Please design the ring that insulates a stator's end face and guides the coils over it. One shape serves both ends: 40,000 a year. Heights are from the iron, x runs out along a tooth from the axis.

- Iron: twelve teeth, 4 mm wide from x = 16.3 to 24.7, bore 30. The slot mouths are 2 mm wide out to 15.6 from the axis, where the tooth tips start to slope back to the flanks. Each slot's back is square to its two teeth, with a 1.8 mm flat midway, behind the winding needle's lane. Three 1.6 mm holes at radius 25.4, 120° apart, each behind a tooth.
- Slot liners stand 1.8 mm up beside each tooth, 0.02 mm off its flanks.
- Coils lie between x = 16.9 and 24.3. They are 3.3 mm high at the inner end and rise to 4.8 mm at the outer.
- Two terminal pins a tooth, 0.5 mm square and 0.68 over their corners, at x = 15.9 and 1.3 mm either side of centre. They take the coil ends.
- A ring board, 52 across, lies over the coils.
- The frame is 53.6 inside; a 29.2 mm rotor passes through.

Copper stays 2 mm from iron. The ring sees winding tension, soldering and hot varnish, then class F service.

Soldering heat and class F service point to PPS with 40% glass. At 40,000 a year it is injection moulded, parted on the seating face, with rim and cheeks tapered toward the board and nothing undercut, so that no slides are needed.

Each tooth gets a saddle 2 mm high, which gives the distance from copper to iron. It is 3.8 mm wide, so the liners stand free beside it, and its top edges are rounded 0.6 for the wire. A cheek 4 mm high holds the inner turns. It has two 0.6 mm round holes, into which the square pins' corners cut and hold.

The outer rim is 5.2 mm high and carries the board 0.4 above the coils. It is 52.6 across, which leaves 0.5 a side in the frame, and the cheeks stop at a 30.1 bore, clear of the rotor. Three pegs, 1.5 across and 2 long, locate the ring in the iron.

CAD program (CadQuery, mm):

```python
"""Tooth insulator. An end ring: a saddle and a cheek for each tooth's end turns, a rim that carries the board, and pegs into the yoke."""

import math
import cadquery as cq

SLOTS = 12
STATOR_ID = 30
TOOTH_W = 4
TOOTH_FROM = 16.3
TOOTH_TO = 24.7
SLOT_MOUTH = 2
TIP_R = 15.6
PEG_R = 25.4
PEG_HOLE_D = 1.6
PEG_L = 2
PEG_AT = (PEG_R, 60, 360, 3)
INSULATOR_OD, INSULATOR_PLAY, SADDLE_H, CHEEK_H, RIM_H = 52.6, 0.05, 2, 4, 5.2
COIL_FROM = 16.9
NEEDLE_LANE = 1.8
TERMINAL_X = 15.9
TERMINAL_Y = 1.3
TERMINAL_HOLE = 0.6


def tan(degrees):
    return math.tan(math.radians(degrees))


def turn(p, degrees):
    c, s = math.cos(math.radians(degrees)), math.sin(math.radians(degrees))
    return cq.Vector(p.x * c - p.y * s, p.x * s + p.y * c)


def slot_side():
    """One side of the slot between the tooth on +x and the next: from its mouth under the tooth's tip, along flank and back, to the needle's lane."""
    mouth = turn(cq.Vector(TIP_R, -SLOT_MOUTH / 2), 180 / SLOTS)
    return [mouth, cq.Vector(TOOTH_FROM, TOOTH_W / 2), cq.Vector(TOOTH_TO, TOOTH_W / 2), cq.Vector(TOOTH_TO, lane_edge(TOOTH_TO))]


def lane_edge(x):
    return x * tan(180 / SLOTS) - NEEDLE_LANE / 2 / math.cos(math.pi / SLOTS)


def both_sides(side):
    """Corners on one side of a slot, and their mirror images on the other."""
    return [*side, *[turn(cq.Vector(p.x, -p.y), 360 / SLOTS) for p in side[::-1]]]


def liner_path(inset):
    """The slot's outline from one tooth tip to the other, set in from the iron."""
    corners = both_sides(slot_side())
    inward = [turn((b - a).normalized(), 90) for a, b in zip(corners, corners[1:])]
    return [p + (m + n) * (inset / (1 + m.dot(n))) for p, m, n in zip(corners, [inward[0], *inward], [*inward, inward[-1]])]


tip, root = liner_path(-INSULATOR_PLAY)[:2]
nose, back = STATOR_ID / 2 + INSULATOR_PLAY, COIL_FROM - INSULATOR_PLAY
side = [(nose, tip.y), (tip.x, tip.y), (root.x, root.y), (back, root.y)]
cheek = (
    cq.Workplane("XY")
    .polyline([(x, -y) for x, y in side] + side[::-1])
    .close()
    .extrude(CHEEK_H, taper=0.6)
)
tooth = (
    cq.Workplane("XY")
    .moveTo(TOOTH_FROM, 0)
    .rect(PEG_R - TOOTH_FROM, 2 * root.y - 0.1, centered=(False, True))
    .extrude(SADDLE_H)
    .edges("|X and >Z")
    .fillet(0.6)
    .union(cheek)
    .faces(">Z")
    .workplane(origin=(TERMINAL_X, 0, CHEEK_H))
    .rarray(1, 2 * TERMINAL_Y, 1, 2)
    .hole(TERMINAL_HOLE, CHEEK_H - SADDLE_H)
)

rim = cq.Workplane(obj=cq.Solid.makeCone(INSULATOR_OD / 2, INSULATOR_OD / 2 - RIM_H * tan(0.6), RIM_H))
bore = (
    cq.Workplane("XY")
    .polyline([turn(p, k * 360 / SLOTS) for k in range(SLOTS) for p in liner_path(-INSULATOR_PLAY)[3:5]])
    .close()
    .extrude(RIM_H, taper=-0.6)
)
teeth = cq.Workplane("XY").polarArray(0, 0, 360, SLOTS).eachpoint(lambda loc: tooth.val().moved(loc))
pegs = cq.Workplane("XY").polarArray(*PEG_AT).circle(PEG_HOLE_D / 2 - INSULATOR_PLAY).extrude(-PEG_L)

result = rim.cut(bore).union(teeth).union(pegs)
```
